Grippers are bolted to this part, the last turning piece of a robot arm. Distances run back from its front face.

- Gripper: six M5 screws on a 31.5 mm circle, a 20 mm spigot, and a 5 mm pin on the same circle midway between two screws. Grippers are changed often.
- Crossed roller bearing: inner ring 40 mm bore, 5 mm wide, from 8.5 to 13.5 mm. It must be clamped without play.
- Behind the ring: a washer 1.9 mm thick, then the reducer's cup, whose boss is 2.4 mm thick. The cup's bore is 11 mm, the washer's 11.2 mm, and both have six M4 clearance holes on a 17 mm circle.
- Shaft seal for 45 mm, from 3.5 to 7.5 mm.
- Fixed housing: 59 mm across, ending at 3.5 mm. A notch in its rim is in line with the pin when the axis is at zero.
- A mark must show the axis's zero.
- Loads: 250 N at the face, 12 N m about the axis.
- 100 a year.

Frequent gripper changes wear threads, and a seal lip runs on the neck, so I choose C45 steel. Nearly every surface is round: the part is turned from bar, then tapped from both sides.

From the front it steps down. A disc of 58 mm, 3 mm thick, clears the housing by 0.5 mm. A 45 mm neck carries the seal, and a cone behind it leads the lip on. Next comes the 40 mm bearing seat, and last an 11 mm pilot that centres washer and cup.

The bearing seat is 0.1 mm shorter than the ring. The washer therefore meets the ring first. The six M4 screws that hold the cup bend the washer by up to 0.1 mm, until its middle rests on the flange, and its rim clamps the bearing. Each takes 12 / (6 × 0.0085) = 235 N of the torque.

The M5 threads are 9 mm deep and the M4 threads 7 mm. Their circles lie 7.25 mm apart in radius, so the holes pass each other. A notch in the rim marks zero.

The model, in CadQuery:

```python
"""Tool flange. Its front face lies at z = 80, and z points out of it toward the gripper."""

import cadquery as cq

FLANGE_REACH = 80
FIT = 0.04  # comes off every pilot
LEAD_IN = 0.5
NOTCH = (2.4, 1.5, 4)  # width, depth, length
METRIC = {4: 0.7, 5: 0.8}  # thread and its pitch

FLEX_BOSS = 2.4
FLEX_CIRCLE = 17
FLEX_BORE = 11
ROLLER = (40, 51)
ROLLER_Z = (66.5, 71.5)
NIP = 0.1  # is left open under the washer, so that its screws clamp the bearing's inner ring
BOSS_END = 76.5
SEAL = (45, 52, 4)  # the flange's shaft seal
CLAMP_D, CLAMP = 43.5, 1.9
CLAMP_Z = ROLLER_Z[0] - CLAMP
FLANGE_D, FLANGE_BACK = 58, BOSS_END + 0.5
FLANGE_RECESS = (20, 3)  # as in ISO 9409-1-31.5
TOOL_CIRCLE, FLANGE_ZERO = 31.5, 240


def drill(z, pitch_d, count, start, size, depth):
    """Round cutters on a pitch circle, from the level z; a negative depth runs down."""
    return (
        cq.Workplane("XY", origin=(0, 0, z))
        .polarArray(pitch_d / 2, start, 360, count)
        .circle(size / 2)
        .extrude(depth)
    )


boss_r = (FLEX_BORE - FIT) / 2
boss_z = CLAMP_Z - FLEX_BOSS
seat_r = (ROLLER[0] + 0.01) / 2
seat_z = ROLLER_Z[0] + NIP
flange_r = FLANGE_D / 2
recess_r = FLANGE_RECESS[0] / 2
recess_z = FLANGE_REACH - FLANGE_RECESS[1]

# Half section: (radius, z)
flange = (
    cq.Workplane("XZ")
    .polyline(
        [
            (0, boss_z),
            (boss_r - LEAD_IN, boss_z),
            (boss_r, boss_z + LEAD_IN),
            (boss_r, seat_z),
            (seat_r - LEAD_IN, seat_z),
            (seat_r, seat_z + LEAD_IN),
            (seat_r, ROLLER_Z[1]),
            (CLAMP_D / 2, ROLLER_Z[1]),
            (SEAL[0] / 2, ROLLER_Z[1] + 2),
            (SEAL[0] / 2, FLANGE_BACK),
            (flange_r - LEAD_IN, FLANGE_BACK),
            (flange_r, FLANGE_BACK + LEAD_IN),
            (flange_r, FLANGE_REACH - LEAD_IN),
            (flange_r - LEAD_IN, FLANGE_REACH),
            (recess_r + LEAD_IN, FLANGE_REACH),
            (recess_r, FLANGE_REACH - LEAD_IN),
            (recess_r, recess_z),
            (0, recess_z),
        ]
    )
    .close()
    .revolve(360, (0, 0, 0), (0, 1, 0))
)

# Zero notch: a slot that runs outward through the rim
width, depth, length = NOTCH
reach = 4
notch = (
    cq.Workplane("XY", origin=(0, 0, FLANGE_REACH))
    .polarArray(flange_r - depth + width / 2 + reach / 2, FLANGE_ZERO, 360, 1)
    .slot2D(reach + width, width)
    .extrude(-length)
)
flange = flange.cut(notch)

# Tool threads, M5
flange = flange.cut(drill(FLANGE_REACH, TOOL_CIRCLE, 6, 30, 5 - METRIC[5], -(9 + 2 * METRIC[5])))
flange = flange.cut(drill(FLANGE_REACH, TOOL_CIRCLE, 6, 30, 5, -9))

# Tool pin hole
flange = flange.cut(drill(FLANGE_REACH, TOOL_CIRCLE, 1, FLANGE_ZERO, 5, -6))

# Flex cup threads, M4, from behind
flange = flange.cut(drill(seat_z, FLEX_CIRCLE, 6, 30, 4 - METRIC[4], 7 + 2 * METRIC[4]))
flange = flange.cut(drill(seat_z, FLEX_CIRCLE, 6, 30, 4, 7))

result = flange
```
